Main body of a 14-terminal relay socket for 35 mm rail; 500,000 a year. Millimetres from the middle of the foot, z up.

- Relay sits at z 30. Blades 2.6 x 0.5: x -9.75, -5.65, 0.65 at y ±2.2, ±6.6; x 7 at y ±6.6. Contacts below reach z 28.4.
- Screws, heads 5: x ±19.8, y ±3.55, ±10.65, pads at z 23; x 28.2, y -10.65, ±3.55, pads at z 11.2, repeated by a half-turn. Clamp plates must stop 5.2 above pad level.
- Nut carriers under the pads: 7.4 long, towers 6 wide.
- Strips 0.5 thick, with leads 2.3 wide, run from the pads to the tulip contacts, under which they lie at z 20.2.
- Base plate, floor top z 4.8: four barbs 2.5 wide, x ±14.7, undersides z 7.2, tips y ±13.2.
- Slider 14 x 3.3 leaves at +x, y -3.55; its tabs stop at x 33.55.
- Rail bears at z 3.6.
- Two M4 panel screws, heads 7; two relay clips.
- 250 V, 3 mm between circuits, V-0, finger-safe, 130 N on the relay.
- Room: 85 x 33 x 35.

The part is a box full of walls, so it is injection moulded, open below, in glass-filled V-0 PBT. Draft is 0.5 degree and the side walls are 1.15 thick, but 0.85 beside the nut carriers.

Barriers divide the terminals, and shrouds cover them with 5.3 holes for the 5 mm heads. The shroud's underside, 5.2 above the pad, stops the clamp plate. A slide at each end of the mould forms the wire bays, and one at each side forms the window under the clip's bridge and the gap over the rail hook.

Every blade gets a funnel from 1.9 x 3.1 down to 1.0 x 2.85, with a walled cell below for its contact. A centre wall and a chimney lengthen the air paths where straight gaps would be under 3 mm.

The barbs need ledges at z 7.2. Notches open from above let pins of the mould form them, which saves four side cores. With the draft each barb overlaps its ledge by 0.6 on a width of 2.1, so 130 N shared by all four gives 26 MPa.

The lower tier has only three screws, so the free corner at each end becomes an ear, 6 high, with a 5 x 4.5 slot for M4.

The model, in FreeCAD:

```python
"""Housing."""

import math

import FreeCAD as App
import Part
from FreeCAD import Vector

DRAFT = 0.5  # moulded sizes hold at the parting line
SLOPE = math.tan(math.radians(DRAFT))
WALL = 1.15
PLAY = 0.1
RUN = 0.2  # running clearance
LAND = 0.5  # least step or overlap
END_X, SIDE_Y = 34.7, 14.75
FOOT_Z, SHOULDER_Z, SHROUD_H = 6, 28.2, 2.6
DECK_X, DECK_Y, DECK_Z, DECK_T = 13.8, 10.7, 30, 1.4
DECK_HOLE_X, DECK_HOLE_D, DECK_HOLE_DEPTH, BOSS_T = 6.5, 3.4, 3, 0.9
EAR_X, EAR_Y, EAR_R, EAR_COVE = 24.7, 7.7, 1.5, 3
MOUNT_X, MOUNT_Y, MOUNT_L, MOUNT_D = 29.5, 11.25, 5, 4.5  # slots for M4 panel screws with heads of 7
EAR_CORE_X, EAR_CORE = 3.8, (1, 2.4)
FIN_CHAMFER = 1.3
CLIP_X, CLIP_LUG_W, CLIP_W, CLIP_WINDOW_W = 7.4, 6.6, 4.3, 2.3  # pockets for hold-down clips
CLIP_SLOT_Y, CLIP_RECESS_Y = (11.3, 12.4), 13.5
CLIP_FLOOR_Z, CLIP_BRIDGE_Z = 23.2, 27.5
COLUMN_PITCH = 4.4
COLUMNS = [(i - 1.5) * COLUMN_PITCH for i in range(4)]
NC_X = -9.75
NO_X = NC_X + 4.1
COMMON_X = NO_X + 6.3
COIL_X = COMMON_X + 6.35
SLOT = (1.9, 3.1)
SLOT_EXIT = (1, 2.85)  # narrower than the tulip's mouth
BAY_PITCH = 7.1
BAYS = [(i - 1.5) * BAY_PITCH for i in range(4)]
UPPER_X, PAD_Z = 19.8, 23  # screw axis, underside of the pad
STEP_X, STEP_Z = 8.4, 11.8
LOWER_X = UPPER_X + STEP_X
UPPER, LOWER = (UPPER_X, 0), (LOWER_X, STEP_Z)
ACCESS_D, BAY_W, NOTCH_Y = 5.3, 6.2, (11.6, 13.5)
SHROUD_BACK, FIN_FRONT = 4.75, 6.8  # from the screw axis
SHROUD_FRONT = 3.7
SILL_FRONT, SILL_Z, BAY_BACK = 4.8, 23.4, 2.95
WIRE_WAY = [(23.7, 3), (24.15, 3.22), (24.55, 3.22), (25.2, 3)]  # height, half width: passes a 1.7 conductor each side of the screw
SHAFT_L, SHAFT_W = 7.8, 6.5
INNER_Y, SHAFT_Y = SIDE_Y - WALL, BAYS[3] + SHAFT_W / 2
ROOM_X, CELL, CELL_BLOCK = 15.35, (4.8, 3.4), (-13.8, 11, -9.3, 9.3)
NC_BLOCK, CHIMNEY = (-13.8, -7.2, -9.95, 9.95), (-13.6, -4.4, -4.6, 4.6)  # round the risers of 1 and 4, and of 2 and 3
CENTRE_Z, CHIMNEY_Z, SKIRT_Z, PARTITION_Z = 8.5, 12, 17.3, 18.8  # their lower edges
PASSAGE_W = 3.1  # slots for the leads
TERMINALS = {
    **{1 + i: (-1, LOWER, BAYS[3 - i], NC_X, COLUMNS[3 - i]) for i in range(3)},
    4: (1, LOWER, BAYS[0], NC_X, COLUMNS[0]),
    **{5 + i: (-1, UPPER, BAYS[3 - i], NO_X, COLUMNS[3 - i]) for i in range(4)},
    **{9 + i: (1, UPPER, BAYS[3 - i], COMMON_X, COLUMNS[3 - i]) for i in range(4)},
    13: (1, LOWER, BAYS[2], COIL_X, COLUMNS[3]),
    14: (1, LOWER, BAYS[1], COIL_X, COLUMNS[0]),
}
STRIP_T = 0.5
LANE = 0.5  # the outer leads run so far outside their screws
SEAT_Z = 20.2
SIDE_DROP = 1.9
HEEL_X = 0.6  # middle of the heel's flat
FACING = {n: -1 if row == NC_X else 1 for n, (*_, row, _) in TERMINALS.items()}
SEATS = {n: (row + FACING[n] * HEEL_X, column) for n, (*_, row, column) in TERMINALS.items()}
RAIL_X, RAIL_Z, LIP_SLOT = 17.7, 3.6, 1.6
CATCH_Z = RAIL_Z - LIP_SLOT
HOOK_X = -15.7
HOOK_HEEL = 0.1
HOOK_TIP = 1.1
HOOK = [(-RAIL_X, HOOK_HEEL), (HOOK_X, HOOK_TIP), (HOOK_X, HOOK_TIP + LAND), (HOOK_X - LAND, CATCH_Z), (-RAIL_X, CATCH_Z)]
FLOOR_Z = RAIL_Z + 1.2
LATCH_X, LATCH_W = 14.7, 2.5  # in line with the shrouds' notches
LEDGE_Y, LEDGE_Z = 12.4, 7.2  # ledges on the side walls
SLIDER_Y = BAYS[1]
SLIDER_W = 14


def around(x, y, length, width):
    """The span (x0, x1, y0, y1) of a rectangle about a point."""
    return x - length / 2, x + length / 2, y - width / 2, y + width / 2


def both_ends(*spans):
    return [tuple(end * v for v in span) for span in spans for end in (1, -1)]


def both_sides(*spans):
    return [(x0, x1, side * y0, side * y1) for x0, x1, y0, y1 in spans for side in (1, -1)]


def pair(shape):
    """A shape and its copy half a turn about the z axis."""
    return [shape, shape.rotated(Vector(0, 0, 0), Vector(0, 0, 1), 180)]


def blocks(spans, z0, z1, slope=SLOPE):
    """A list of blocks with their full size at z0, narrowing by the draft towards z1."""
    height = abs(z1 - z0)
    inset = height * slope
    # A wedge narrows along its y axis, which is turned up or down
    turn = App.Rotation(Vector(1, 0, 0), 90 if z1 > z0 else -90)
    solids = []
    for x0, x1, y0, y1 in spans:
        a, b = abs(x1 - x0) / 2, abs(y1 - y0) / 2
        block = Part.makeWedge(-a, 0, -b, inset - b, inset - a, a, height, b, b - inset, a - inset)
        block.Placement = App.Placement(Vector((x0 + x1) / 2, (y0 + y1) / 2, z0), turn)
        solids.append(block)
    return solids


def polygon(points):
    return Part.makePolygon(points + points[:1])


def symmetric(half):
    return [(x, -y) for x, y in half] + half[::-1]


CLIP_WINDOWS = both_ends((CLIP_X - CLIP_WINDOW_W / 2, CLIP_X + CLIP_WINDOW_W / 2, CLIP_SLOT_Y[1] - PLAY, SIDE_Y))
GUIDE_Y = SLIDER_W / 2 + RUN
TIERS = [(*UPPER, BAYS), (*LOWER, BAYS[:3])]


def latches(y0, y1, width=LATCH_W):
    return both_ends(*both_sides((LATCH_X - width / 2, LATCH_X + width / 2, y0, y1)))


def wire_bay(ledge):
    """The room between two barriers, about its screw."""
    rooms = []
    for start, z in (-BAY_BACK, SILL_Z), (SILL_FRONT, ledge):
        outline = symmetric([(start, BAY_W / 2 - (FIN_FRONT - start) * SLOPE), (FIN_FRONT, BAY_W / 2)])
        face = Part.Face(polygon([Vector(x, y, z) for x, y in outline]))
        rooms.append(face.extrude(Vector(0, 0, SHOULDER_Z - z)))
    way = Part.Face(polygon([Vector(FIN_FRONT, y, z) for z, y in symmetric(WIRE_WAY)]))
    rooms.append(way.extrude(Vector(-FIN_FRONT - BAY_BACK, 0, 0)))
    rooms.append(Part.makeCylinder(ACCESS_D / 2, SHROUD_H, Vector(0, 0, SHOULDER_Z)))
    return rooms[0].fuse(rooms[1:]).removeSplitter()


def housing_outside():
    """The housing before it is hollowed from below."""
    top = SHOULDER_Z + SHROUD_H
    # Foot, with the corner of each ear rounded
    centre = Vector(END_X - EAR_R, SIDE_Y - EAR_R, 0)
    corner = Part.makeBox(2 * EAR_R, 2 * EAR_R, FOOT_Z, centre)
    rounding = Part.makeCone(EAR_R, EAR_R - FOOT_Z * SLOPE, FOOT_Z, centre, Vector(0, 0, 1), 90)
    part = blocks([(-END_X, END_X, -SIDE_Y, SIDE_Y)], 0, FOOT_Z)[0]
    part = part.cut(pair(corner)).fuse(pair(rounding)).removeSplitter()
    # Stepped body, chamfered where the barriers end
    for x, y, z in (EAR_X, SIDE_Y, SHOULDER_Z), (UPPER_X + FIN_FRONT, EAR_Y + PLAY, SHOULDER_Z), (END_X, EAR_Y, SHOULDER_Z - STEP_Z):
        step = blocks([(-1, x, -SIDE_Y, y)], 0, z)[0]
        edge = max(step.Edges, key=lambda e: e.CenterOfMass.x + e.CenterOfMass.z)
        step = step.makeChamfer(FIN_CHAMFER, [edge])
        part = part.fuse(pair(step)).removeSplitter()
    # Cove round each panel screw
    cove = blocks([(EAR_X - 1, EAR_X + EAR_COVE - 1, EAR_Y - 1, EAR_Y + EAR_COVE - 1)], 0, top - STEP_Z)[0]
    cove = cove.cut(Part.makeCone(EAR_COVE, EAR_COVE + top * SLOPE, top,
                                  Vector(EAR_X + EAR_COVE - RUN, EAR_Y + EAR_COVE - RUN, 0)))
    part = part.fuse(pair(cove)).removeSplitter()
    # Finger shrouds with access holes, and wire bays between the barriers
    for (x, down, bays), ledge in zip(TIERS, (top - STEP_Z, FOOT_Z)):
        shrouds = both_ends((x - SHROUD_BACK, x + SHROUD_FRONT, -SIDE_Y, EAR_Y if down else SIDE_Y))
        part = part.fuse(blocks(shrouds, 0, top - down)).removeSplitter()
        bay = wire_bay(ledge + down)
        part = part.cut([b for y in bays for b in pair(bay.translated(Vector(x, y, -down)))]).removeSplitter()
    # Notches in the upper shrouds, which go on down to the latch ledges
    part = part.cut(blocks(both_ends(*both_sides((LATCH_X, UPPER_X - ACCESS_D / 4, *NOTCH_Y))), top, SHOULDER_Z))
    part = part.cut(blocks(latches(*NOTCH_Y), top, LEDGE_Z)).removeSplitter()
    # Relay deck, with a funnel for each blade
    part = part.fuse(blocks([(-DECK_X, DECK_X, -DECK_Y, DECK_Y)], SHOULDER_Z, DECK_Z)).removeSplitter()
    mouths = []
    for z, (length, width) in (DECK_Z, SLOT), (DECK_Z - DECK_T, SLOT_EXIT):
        outline = symmetric([(-length / 2, width / 2), (length / 2, width / 2)])
        mouths.append(polygon([Vector(x, y, z) for x, y in outline]))
    funnel = Part.makeLoft(mouths, True, True)
    part = part.cut([funnel.translated(Vector(*terminal[3:], 0)) for terminal in TERMINALS.values()])
    part = part.cut(Part.makeCylinder(DECK_HOLE_D / 2, DECK_HOLE_DEPTH, Vector(DECK_HOLE_X, 0, DECK_Z - DECK_HOLE_DEPTH)))
    # Bridged clip pockets
    lugs = both_ends((CLIP_X - CLIP_LUG_W / 2 - RUN, CLIP_X + CLIP_LUG_W / 2 + RUN, DECK_Y - LAND, SIDE_Y))
    part = part.fuse(blocks(lugs, 0, DECK_Z)).removeSplitter()
    for y in CLIP_SLOT_Y, (CLIP_RECESS_Y, SIDE_Y):
        part = part.cut(blocks(both_ends((CLIP_X - CLIP_W / 2, CLIP_X + CLIP_W / 2, *y)), DECK_Z, CLIP_FLOOR_Z))
    part = part.cut(blocks(CLIP_WINDOWS, CLIP_FLOOR_Z, CLIP_BRIDGE_Z, 0))
    return part.removeSplitter()


def mounting_slot():
    """The drafted slot for a panel screw, about its middle."""
    radius, reach = MOUNT_D / 2, (MOUNT_L - MOUNT_D) / 2
    upper = radius - FOOT_Z * SLOPE
    section = [(-radius, 0), (radius, 0), (upper, FOOT_Z), (-upper, FOOT_Z)]
    middle = Part.Face(polygon([Vector(-reach, y, z) for y, z in section])).extrude(Vector(2 * reach, 0, 0))
    end = Part.makeCone(radius, upper, FOOT_Z, Vector(0, 0, 0), Vector(0, 0, 1), 180)
    end = end.rotated(Vector(0, 0, 0), Vector(0, 0, 1), -90).translated(Vector(reach, 0, 0))
    return middle.fuse(pair(end)).removeSplitter()


def housing_hollow():
    """The room inside the housing, open below."""
    centre = COLUMNS[2] - CELL[1] / 2
    over_pad, over_seat = PAD_Z + STRIP_T + PLAY, SEAT_Z + STRIP_T + PLAY
    # Two rooms beside the unbroken centre wall, less the block of cells and the clip pockets' bosses
    part = blocks([around(0, 0, 2 * UPPER_X, 2 * INNER_Y)], 0, CENTRE_Z)[0]
    for x, z in (UPPER_X, SKIRT_Z), (ROOM_X, SHOULDER_Z - WALL):
        part = part.fuse(blocks(both_sides((-x, x, centre, INNER_Y)), 0, z)).removeSplitter()
    part = part.fuse(blocks(both_sides((COIL_X, DECK_X - WALL, centre, CELL_BLOCK[3])), 0, DECK_Z - DECK_T)).removeSplitter()
    part = part.cut(blocks([CELL_BLOCK, NC_BLOCK], DECK_Z, SKIRT_Z))
    part = part.cut(blocks([CHIMNEY], SKIRT_Z, CHIMNEY_Z))
    bosses = both_ends((CLIP_X - CLIP_LUG_W / 2, CLIP_X + CLIP_LUG_W / 2, CELL_BLOCK[3] - LAND, SIDE_Y))
    part = part.cut(blocks(bosses, DECK_Z, CLIP_FLOOR_Z - WALL)).removeSplitter()
    # Cells for the tulips, a boss under the deck's hole, and passages for the strips
    cells = [around(SEATS[n][0], y, *CELL) for n in (1, 5, 9, 13) for y in COLUMNS]
    part = part.fuse(blocks(cells, 0, DECK_Z - DECK_T)).removeSplitter()
    boss_h = DECK_HOLE_DEPTH + BOSS_T
    part = part.cut(Part.makeCylinder(DECK_HOLE_D / 2 + BOSS_T, boss_h, Vector(DECK_HOLE_X, 0, DECK_Z - boss_h)))
    passages = both_sides((COMMON_X, DECK_X, centre, centre + CELL[1]),
                          *[around(SEATS[n][0], COLUMNS[3] + reach / 2, PASSAGE_W, reach)
                            for n, reach in ((1, SIDE_DROP + STRIP_T + PLAY), (5, CELL[1]), (9, CELL[1]))])
    part = part.fuse(blocks(passages, 0, over_seat)).removeSplitter()
    # A pocket for each carrier, a shaft for each tower, whose roof covers the pad's tail, and a slot for each lead
    for x, down, bays in TIERS:
        pockets = both_ends((x - SHAFT_L / 2, x + SHAFT_L / 2, -SHAFT_Y, bays[-1] + SHAFT_W / 2))
        part = part.fuse(blocks(pockets, -down, PARTITION_Z - down)).removeSplitter()
        shafts = [around(x, y, SHAFT_L, SHAFT_W) for y in bays]
        slots = [around(x - SHAFT_L / 2, y + lead_y(y, down), PASSAGE_W, PASSAGE_W) for y in bays]
        part = part.fuse(blocks(both_ends(*shafts, *slots), -down, over_pad - down)).removeSplitter()
    # Seat and latch ledges for the bottom plate
    part = part.fuse(blocks(both_ends((UPPER_X, END_X - WALL, -SHAFT_Y, BAYS[2] + SHAFT_W / 2)), 0, FLOOR_Z)).removeSplitter()
    part = part.fuse(blocks(latches(NOTCH_Y[0], INNER_Y, 2 * LATCH_W), 0, over_pad)).removeSplitter()
    part = part.cut(blocks(latches(LEDGE_Y, SIDE_Y), SHOULDER_Z + SHROUD_H, FLOOR_Z + PLAY)).removeSplitter()
    # Mounting slots, and coring under the ears
    part = part.fuse(pair(mounting_slot().translated(Vector(MOUNT_X, MOUNT_Y, 0))))
    cores = both_ends(*[around(MOUNT_X + x, MOUNT_Y, *EAR_CORE) for x in (EAR_CORE_X, -EAR_CORE_X)])
    part = part.fuse(blocks(cores, 0, FOOT_Z / 2)).removeSplitter()
    # Doorway for the slider, and the rail channel with its hook
    part = part.fuse(blocks([(LOWER_X, END_X + 1, SLIDER_Y - GUIDE_Y, SLIDER_Y + GUIDE_Y)], 0, RAIL_Z)).removeSplitter()
    channel = [(-RAIL_X, 0), (RAIL_X, 0), (RAIL_X, RAIL_Z), (-RAIL_X, RAIL_Z), *reversed(HOOK)]
    face = Part.Face(polygon([Vector(x, -SIDE_Y - 1, z) for x, z in channel]))
    return part.fuse(face.extrude(Vector(0, 2 * (SIDE_Y + 1), 0))).removeSplitter()


def lead_y(bay, down):
    """How far beside its screw a lead leaves the pad."""
    if abs(bay) > BAY_PITCH:
        return math.copysign(LANE, bay)
    return 0 if down else math.copysign(COLUMNS[2], bay) - bay


outside, hollow = housing_outside(), housing_hollow()
result = outside.cut(hollow).removeSplitter()
Part.show(result)
```
